Design the contact through which a docked robot takes its charging current.

- Current 20 A at 25.6 V, for hours at a time. The dock's sprung contact wipes on the front face at each docking, and may push with 165 N.
- It sits in a plastic block. From the front: a pocket 12 mm deep, 17.3 mm wide and 29 mm long with round ends; then a 10.2 mm bore, 27.0 ±0.1 mm long, that opens at the rear.
- Its front face stands 16 mm ahead of the pocket's floor.
- At the rear a ring lug for an M6 screw, 1.2 mm thick with a 6.4 mm hole, must be clamped on metal, never on the plastic. Nothing but the block can hold the contact while that screw is tightened.
- Two a robot, 800 a year.

A round pin with a head suits a lathe, and free-cutting brass C360 conducts well and turns cleanly. Nickel plating keeps the wiped face from tarnishing.

The 10 mm shank is 27.3 mm long against 27.0 mm of plastic. With 0.1 mm of tolerance on each it still stands at least 0.1 mm out, so the lug always lands on brass. Its end has only a 0.2 mm chamfer, which leaves about 40 mm² under the lug. Even beside the thread the shank keeps 50 mm², or 0.4 A/mm².

The head is 20 mm in diameter and 16 mm long. Two flats, milled 17 mm apart, fit the pocket and take the screw's torque. The M6 thread is 13 mm deep and the drill stops at 16 mm, so the contact face stays whole.

CAD program (CadQuery, mm):

```python
"""Charge contact. Its shank passes through the block, so that the cable's lug is clamped on metal; the flats hold it while that screw is tightened. The shank's rear end lies on Z 0, and the front face looks along +Z."""

from math import radians, tan
import cadquery as cq

PITCH = {3: 0.5, 4: 0.7, 5: 0.8, 6: 1, 8: 1.25, 10: 1.5}
BODY_L = 750
END_X = BODY_L / 2
APRON_X = 342
CHARGE_BOSS_L = 10
CONTACT_D = 20
CONTACT_L = 16
CONTACT_FLATS = 17
CONTACT_SHANK = 10
CONTACT_SEAT = END_X - CONTACT_L - APRON_X
CONTACT_PROUD, CONTACT_EDGE = 0.3, 0.2  # the shank's end stands out of the block's bore at the rear, so that the terminal screw clamps no plastic
CONTACT_TAIL = CHARGE_BOSS_L + CONTACT_PROUD
CONTACT_SHANK_L, CONTACT_THREAD, CONTACT_DRILL = CONTACT_SEAT + CONTACT_TAIL, 13, 16


def tap_blind(size, thread, depth):
    """Blind tapped hole, up from Z 0: the thread at its major diameter, and the tap drill running on past it to the drill's point."""
    major, minor = size / 2, round(size - PITCH[size] + 0.01, 1) / 2
    return turned([(0, 0), (major, 0), (major, thread), (minor, thread), (minor, depth), (0, depth + minor / tan(radians(70)))])


def turned(profile):
    """Revolves a profile of (radius, z) about Z."""
    return cq.Workplane("XZ").polyline(profile).close().revolve(360, (0, 0), (0, 1))


r, shank, face = CONTACT_D / 2, CONTACT_SHANK / 2, CONTACT_SHANK_L + CONTACT_L
contact = (
    turned([(0, 0), (shank - CONTACT_EDGE, 0), (shank, CONTACT_EDGE), (shank, CONTACT_SHANK_L), (r, CONTACT_SHANK_L), (r, face - 1), (r - 1, face), (0, face)])
    .intersect(cq.Workplane("XY").box(2 * CONTACT_D, CONTACT_FLATS, face, centered=(True, True, False)))
    .cut(tap_blind(6, CONTACT_THREAD, CONTACT_DRILL))
)

result = contact
```
